A drone's right elevator turns 25° each way about a line at y = -785 mm, z = 186, between a body at x = 28 and a fixed tip at x = 292, and completes a tail section that is about 6.5 mm thick at that line and ends at y = -815. It hangs on two 2 mm pins: one is bonded into it and runs in a lug 4 mm wide and 4.8 across at x = 50, and the other stands in the tip and reaches in to x = 283.5. A crank that fills x = 28.2 to 33.2 and reaches 14.8 mm behind the hinge line drives it through a 2 mm pin, 12 mm behind that line. Ahead lies a hollow of 3.6 mm radius; the air asks for 0.03 N m, and 120 a year are built.

The drive pin sees only 0.03 / 0.012 = 2.5 N, so weight and fit matter more than strength. I sinter the elevator in PA12 with 0.8 mm skins, hollow behind the hinge. The hollow is open at the outer end, where the powder comes out.

The nose is rounded to 2.6 mm about the hinge line, 1 mm clear of the hollow. The edges where the skins begin stand further out, and pass it by only about 0.2 mm at full travel. The root is cut back to x = 33.5 for the crank, 0.3 mm clear of it. Next to that the material stays solid to x = 42.5, to hold the drive pin and the start of the hinge pin in 2.1 mm holes.

A slot 4.5 mm wide straddles the lug, with 0.25 mm at each side, and so places the elevator along the span. At the outer end the pin turns directly in a 2.15 mm hole.

The part in build123d (millimetres):

```python
"""Right elevator."""

import math
from bisect import bisect
from functools import cache
from itertools import accumulate
from build123d import *

THRUST_Z = 186
TAIL_ROOT = 28
TAILPLANE = [(x, le, te, t, THRUST_Z, THRUST_Z) for x, le, te, t in (
    (TAIL_ROOT, -682, -815, 12.5), (42, -693, -815, 11.8), (68, -704, -815, 11), (97, -710, -814.5, 10.5), (188, -718, -814, 9.7),
    (279, -726, -814, 9), (300, -733, -815, 8.3), (316, -750, -818, 6.5), (325, -776, -821, 4.4), (329, -806, -823, 2.4))]
SKIN = 0.8
ELEVATOR_Y, ELEVATOR_END, ELEVATOR_NOSE = -785, 292, 2.6
ELEVATOR_LUG_X = 50
ELEVATOR_LUG_D = 4.8
ELEVATOR_LUG_W = 4
ELEVATOR_PIN_D = 2
CRANK_R, CRANK_T, CRANK_TAIL, CRANK_X = 12, 5, 2.2, TAIL_ROOT + 0.2  # each elevator's pin plugs into a crank on the coupler
CRANK_SLIDE = 0.6
CRANK_L = CRANK_R + CRANK_SLIDE + CRANK_TAIL
FAR = 1500
CUT = Mode.SUBTRACT


def fair(rows, count, spread=4):
    """Rows at even steps, on curves that pass through the given ones and never overshoot them."""
    steps = [math.hypot(b[0] - a[0], max(abs(v - u) for u, v in zip(a[1:spread], b[1:spread]))) for a, b in zip(rows, rows[1:])]
    rates = [[(v - u) / h for u, v in zip(a, b)] for a, b, h in zip(rows, rows[1:], steps)]
    slopes = [rates[0], *([2 * p * q / (p + q) if p * q > 0 else 0 for p, q in zip(a, b)] for a, b in zip(rates, rates[1:])), rates[-1]]
    starts, out = [0, *accumulate(steps)], []
    for i in range(count):
        s = i * starts[-1] / (count - 1)
        k = min(bisect(starts, s) - 1, len(steps) - 1)
        t, h = (s - starts[k]) / steps[k], steps[k]
        out.append(tuple((1 + 2 * t) * (1 - t) ** 2 * a + t * (1 - t) ** 2 * h * p + t * t * (3 - 2 * t) * b + t * t * (t - 1) * h * q
                         for a, b, p, q in zip(rows[k], rows[k + 1], slopes[k], slopes[k + 1])))
    return out


def foil_point(row, u, side, camber=0.0, depth=0.0):
    """(y, height) at the share u of the chord, on the upper (1) or lower (-1) side of a NACA four-digit section, depth under its skin."""
    _, le, te, thick, le_z, te_z = row

    def skin(v):
        half = 5 * thick * (0.2969 * math.sqrt(v) - 0.126 * v - 0.3516 * v ** 2 + 0.2843 * v ** 3 - 0.1036 * v ** 4) + 0.45 * v
        arch = camber * (le - te) * (1 - ((v - 0.45) / (0.45 if v < 0.45 else 0.55)) ** 2)
        return Vector(le + (te - le) * v, le_z + (te_z - le_z) * v + arch + side * half)

    way = (skin(min(u + 1e-4, 1)) - skin(max(u - 1e-4, 0))).normalized()
    point = skin(u) + Vector(-way.Y, way.X) * side * depth
    return point.X, point.Y


def foil(row, camber=0.0, depth=0.0, span=(0, 1), upright=False):
    """The outline of a section over a span of its chord. Wings run along x; upright ones, the fins, along z."""
    first, last = map(math.sqrt, span)
    shares = [(first + (last - first) * k / 12) ** 2 for k in range(13)]
    place = (lambda y, h: Vector(h, y, row[0])) if upright else (lambda y, h: Vector(row[0], y, h))
    upper, lower = ([place(*foil_point(row, u, side, camber, depth)) for u in shares] for side in (1, -1))
    way = lambda a, b, c: (b - a) * 2 - (c - a) / 2
    starts, ends = [way(*upper[:3]), way(*lower[:3])], [Edge.make_line(upper[-1], lower[-1])]
    if first:
        ends.append(Edge.make_line(upper[0], lower[0]))
    else:
        upper[0] = lower[0] = (upper[0] + lower[0]) / 2
        starts = [(upper[1] - lower[1]) / 2, (lower[1] - upper[1]) / 2]
    return Wire([*(Edge.make_spline(points, [start, -way(*points[:-4:-1])], parameters=list(range(13)), scale=False) for points, start in zip((upper, lower), starts)), *ends])


def surface(rows, count=0, **section):
    """A wing, tailplane or fin through its rows: straight between two, or faired through count sections."""
    return Solid.make_loft([foil(row, **section) for row in (fair(rows, count, 3) if count else rows)])


def block(x=(-FAR, FAR), y=(-FAR, FAR), z=(-FAR, FAR)):
    x, y, z = sorted(x), sorted(y), sorted(z)
    return Solid.make_box(x[1] - x[0], y[1] - y[0], z[1] - z[0], Plane((x[0], y[0], z[0])))


def rod(d, a, b):
    way = Vector(b) - Vector(a)
    return Solid.make_cylinder(d / 2, way.length, Plane(a, z_dir=way))


def cross_rod(d, y, z, x0, x1):
    return rod(d, (x0, y, z), (x1, y, z))


@cache
def tailplane(depth=0.0):
    if depth:
        return surface(TAILPLANE[:-2], 24, depth=depth, span=(0.03, 0.9))
    return surface(TAILPLANE, 28)


def elevator_room(nose, x0, x1):
    return block((x0, x1), (-840, ELEVATOR_Y), (170, 200)).fuse(cross_rod(2 * nose, ELEVATOR_Y, THRUST_Z, x0, x1))


def elevator_axis(d, x0, x1, aft=0):
    return cross_rod(d, ELEVATOR_Y - aft, THRUST_Z, x0, x1)


ELEVATOR_ROOT = CRANK_X + CRANK_T + 0.3


@cache
def make_right_elevator():
    x0, x1, lug = TAIL_ROOT + 0.5, ELEVATOR_END - 0.5, ELEVATOR_LUG_W / 2 + 0.25
    boss = block((20, ELEVATOR_ROOT + 9), (ELEVATOR_Y - CRANK_L - 1.8, 0))
    with BuildPart() as elevator:
        add(tailplane() & elevator_room(ELEVATOR_NOSE, x0, x1))
        add((tailplane(SKIN) & block(y=(-FAR, ELEVATOR_Y - 3.5))) - boss, mode=CUT)
        add(block((20, ELEVATOR_ROOT), (ELEVATOR_Y - CRANK_L - 0.8, 0)), mode=CUT)
        add(block((ELEVATOR_LUG_X - lug, ELEVATOR_LUG_X + lug), (ELEVATOR_Y - ELEVATOR_LUG_D / 2 - 0.3, 0)), mode=CUT)
        add([elevator_axis(ELEVATOR_PIN_D + 0.1, 20, ELEVATOR_ROOT + 26.5), elevator_axis(ELEVATOR_PIN_D + 0.15, x1 - 8.5, x1 + 1),
             elevator_axis(ELEVATOR_PIN_D + 0.1, 20, ELEVATOR_ROOT + 7.5, CRANK_R)], mode=CUT)
    return elevator.part


result = make_right_elevator()
```
